Please design the cross member that ties the two uprights of a forklift mast together near the top and holds the carriage's upper stops.

The uprights' inner faces are 620 apart. Heights are from the floor, depths from the uprights' rear edge. The stops sit on the member's upper edge, which must lie at 1,740. Each is held by two M10 screws from above, 10 ahead of the rear edge, at 259 and 291 to each side of the middle, and they reach 15 into the member. The moving carriage comes within 27 of the rear edge. Its rollers run inside the uprights, on the front of their 20 thick rear flanges, with 0.5 of play; their treads start 1 outboard of the inner faces, and the upper pair passes the member. A sheet cover lies 2 behind the rear edge. A light sensor shelf also stands on the upper edge.

If the lift runs on to its relief pressure, the stops lever on their screws, and each screw pulls about 22 kN. We build 40 masts a year.

A flat bar on edge does both jobs. It is 620 long to fit between the uprights, 100 high and 20 thick, sawn from S355 and welded at both ends. Standing flush with the uprights' rear edge, it leaves 7 mm to the passing carriage, so I can't go much thicker.

Its front face lies flush with the rollers' tracks, which start 1 mm beyond its ends. A weld bead on the front seams would stop the rollers, so those seams stay unwelded. Square ends would leave no room for a flush weld from behind, so an 8 mm bevel is ground down the rear corner of each end. It is filled from the rear, and the weld is dressed flush there and on the upper edge, where the stops sit.

The stops' screws go straight into the upper edge. The four M10 threads sit in the middle of the thickness with 5 mm of steel on each side, and are tapped 20 deep so that the screws never bottom. With 15 mm engaged, 22 kN shears the thread at about 22,000 / (π × 10 × 15) = 47 MPa. Threads in the bar itself save a separate bracket for each stop. The sensor shelf is welded to the same edge, between the stops.

The model, in build123d:

```python
"""Mast head. z = 0 is its lower edge, 1,640 above the floor; y = 0 is the middle of its thickness, 10 ahead of the uprights' rear edge."""

from build123d import *

PITCH = {3: 0.5, 4: 0.7, 5: 0.8, 6: 1, 8: 1.25, 10: 1.5, 12: 1.75, 16: 2, 20: 2.5}
MAST_X = 365
MAST_Y = 25
CHANNEL = (180, 55, 20)
HEAD_T = 20
HEAD_Z = (1640, 1740)
HEAD_BEVEL = 8  # down the rear corner of each end, for a weld that is dressed flush
END_STOP_X = 275
END_STOP_PITCH = 32
MAST_IN = MAST_X - CHANNEL[1]
MAST_BACK = MAST_Y + CHANNEL[0] / 2


def row(count, pitch, middle=0):
    return [middle + pitch * (k - (count - 1) / 2) for k in range(count)]


def paired(points):
    """The points, and their mirror images on the left side."""
    return [(side * u, *rest) for side in (1, -1) for u, *rest in points]


END_STOP_SCREWS = paired([(x, MAST_BACK - HEAD_T / 2) for x in row(2, END_STOP_PITCH, END_STOP_X)])
CUT = Mode.SUBTRACT


def block(x0, x1, y0, y1, z0, z1, mode=Mode.ADD):
    with Locations(((x0 + x1) / 2, (y0 + y1) / 2, (z0 + z1) / 2)):
        Box(abs(x1 - x0), abs(y1 - y0), abs(z1 - z0), mode=mode)


def outline(*points):
    """A face through corners (u, v), or (u, v, radius) where they are rounded."""
    spots = [p[:2] for p in points]
    if sum(a[0] * b[1] - a[1] * b[0] for a, b in zip(spots, spots[1:] + spots[:1])) < 0:
        spots.reverse()
    with BuildSketch() as face:
        Polygon(*spots, align=None)
        for u, v, radius in (p for p in points if len(p) == 3):
            fillet(face.vertices().sort_by_distance((u, v, 0))[0], radius)
    return face.sketch


def profile(*points):
    """The half section (radius, height) of a round piece, to be revolved about Z."""
    return Plane.XZ * outline(*points)


def tapped_hole(size, depth):
    """A blind thread from z = 0 down; the tap drill goes three pitches further."""
    core, floor = (size - PITCH[size]) / 2, -depth - 3 * PITCH[size]
    section = profile((0, 0), (size / 2, 0), (size / 2, -depth), (core, -depth), (core, floor), (0, floor - 0.6 * core))
    BasePartObject(Solid.revolve(section.face(), 360, Axis.Z), mode=CUT)


with BuildPart() as head:
    block(-MAST_IN, MAST_IN, -HEAD_T / 2, HEAD_T / 2, 0, HEAD_Z[1] - HEAD_Z[0])
    chamfer(head.edges().filter_by(Axis.Z).group_by(Axis.Y)[-1], HEAD_BEVEL)
    with Locations(*[(x, 0, HEAD_Z[1] - HEAD_Z[0]) for x, _ in END_STOP_SCREWS]):
        tapped_hole(10, 20)

result = head.part
```
